This small gear passes 0.12 N·m at stall from a servo's first wheel to the next one, which has 41 teeth of module 0.3 and 20°, lies 8.05 mm away and must turn 3.15 times slower. It spins freely, at up to about 5,000 rpm in grease, on a steel journal of 2.48 mm that belongs to a slower gear; from the thrust face below, a collar on that journal limits it at 2.30 mm, the first wheel sits on it from 0.05 to 0.85 mm with a toothed socket of 4.18 mm major diameter, and the 41-tooth wheel runs from 1.25 to 2.25 mm. We need 20,000 a year.

Thirteen teeth give the 3.15 : 1. At a working radius of 1.94 mm they carry about 62 N, on a tooth ring that is also bored for the journal. The profile is therefore shifted outward by 0.4 module, which leaves 0.43 mm of metal between tooth root and bore. Case-hardened 16MnCr5 gives hard flanks and a hard bore over a tough core.

It is turned from bar and hobbed over its full 2.2 mm. The lowest 0.8 mm of the teeth is turned down to 4.2 mm and pressed into the wheel's socket, so the teeth themselves drive, and the step stops the wheel.

The bore is too small for us to grind after hardening. I ream it to 2.53 mm, and the 0.05 mm of play takes up what the quench and the press do to it. The upper tooth ends are bevelled 0.2 mm to slide into mesh.

The part in build123d (millimetres):

```python
"""First pinion, stub down; z = 0 is its lower end, 0.05 above the thrust face."""

from collections import namedtuple
from math import acos, cos, degrees, pi, radians, sin, tan
from build123d import *

EDGE = 0.1
OUTPUT_X = -10
STAGE_2 = 0.3, 20, (13, 41), 0.4, 4.7, 0.05
CENTRE_X = OUTPUT_X + 10.3
OUTER_X = CENTRE_X + 8.05
WHEEL_1_T = 0.8
WHEEL_2_T = 1
WHEEL_3_T = 2.4
OUTPUT_T = 4.8
GEAR_GAP = 0.4
TOOTH_BEVEL = 0.2
STUB_1 = (4.2, WHEEL_1_T)
GEAR_BORE = 2.53
PINION_1_FACE, PINION_2_FACE, PINION_3_FACE = (face + GEAR_GAP for face in (WHEEL_2_T, WHEEL_3_T, OUTPUT_T))
Gear = namedtuple("Gear", "module angle teeth shift tip_d thinning")


def polar(radius, angle):
    return radius * cos(radians(angle)), radius * sin(radians(angle))


def involute(angle):
    return tan(angle) - angle


def gear_pair(stage, centres):
    """A stage's pinion, and its wheel with the shift that this centre distance asks for."""
    module, angle, (few, many), shift, tip_d, backlash = stage
    pressure = radians(angle)
    working = acos(module * (few + many) / 2 * cos(pressure) / centres)
    wheel_shift = round((few + many) * (involute(working) - involute(pressure)) / 2 / tan(pressure) - shift, 3)
    wheel_tip_d = round(module * (many + 2 + 2 * wheel_shift), 1)
    return Gear(module, angle, few, shift, tip_d, backlash / 2), Gear(module, angle, many, wheel_shift, wheel_tip_d, backlash / 2)


PINION_1, WHEEL_2 = gear_pair(STAGE_2, OUTER_X - CENTRE_X)


def half_tooth(gear, radius):
    """Half the angle that an involute tooth spans at this radius, in degrees."""
    pitch, pressure = gear.module * gear.teeth / 2, radians(gear.angle)
    thickness = gear.module * (pi / 2 + 2 * gear.shift * tan(pressure)) - gear.thinning
    return degrees(thickness / 2 / pitch + involute(pressure) - involute(acos(min(pitch * cos(pressure) / radius, 1))))


def gear_outline(gear, z=0.0):
    """Involute spur teeth, the first one on +x."""
    tip, root = gear.tip_d / 2, gear.module * (gear.teeth / 2 + gear.shift - 1.25)
    foot = max(root, gear.module * gear.teeth / 2 * cos(radians(gear.angle)))
    flank = [(r, half_tooth(gear, r)) for r in (foot, (foot + tip) / 2, tip)]
    step, edges = 360 / gear.teeth, []
    for middle in (k * step for k in range(gear.teeth)):
        rise = [polar(r, middle - half) for r, half in flank]
        fall = [polar(r, middle + half) for r, half in reversed(flank)]
        gap = [polar(root, middle + turn) for turn in (flank[0][1], step / 2, step - flank[0][1])]
        arcs = [rise, [rise[-1], polar(tip, middle), fall[0]], fall, gap]
        edges += [Edge.make_three_point_arc(*points) for points in arcs]
        if foot > root:
            edges += [Edge.make_line(fall[-1], gap[0]), Edge.make_line(gap[-1], polar(foot, middle + step - flank[0][1]))]
    with BuildSketch(Plane.XY.offset(z)) as outline:
        add(Face(Wire(edges)))
    return outline.sketch


def tip_bevel(gear, z, size):
    """The ring that bevels the teeth's upper ends at this height; a negative size bevels their lower ends."""
    tip, run_out = gear.tip_d / 2, size * (1 + EDGE / abs(size))
    with BuildPart() as ring:
        with BuildSketch(Plane.XZ):
            Polygon((tip - abs(size), z), (tip + EDGE, z - run_out), (tip + EDGE, z), align=None)
        revolve(axis=Axis.Z)
    return ring.part


def pinion(gear, face, stub):
    """From z = 0 the teeth are turned down to a stub, which is pressed into the wheel; their far ends are bevelled to slide into mesh."""
    with BuildPart() as part:
        extrude(gear_outline(gear), amount=stub[1] + face)
        with BuildSketch(Plane.XZ):
            Polygon((stub[0] / 2 - TOOTH_BEVEL, 0), (stub[0], 0), (stub[0], stub[1]), (stub[0] / 2, stub[1]), (stub[0] / 2, TOOTH_BEVEL), align=None)
        revolve(axis=Axis.Z, mode=Mode.SUBTRACT)
        add(tip_bevel(gear, stub[1] + face, TOOTH_BEVEL), mode=Mode.SUBTRACT)
    return part.part


with BuildPart() as part:
    add(pinion(PINION_1, PINION_1_FACE, STUB_1))
    Hole(GEAR_BORE / 2)
    chamfer([edge for edge in part.edges().filter_by(GeomType.CIRCLE) if edge.is_closed], EDGE)

result = part.part
```
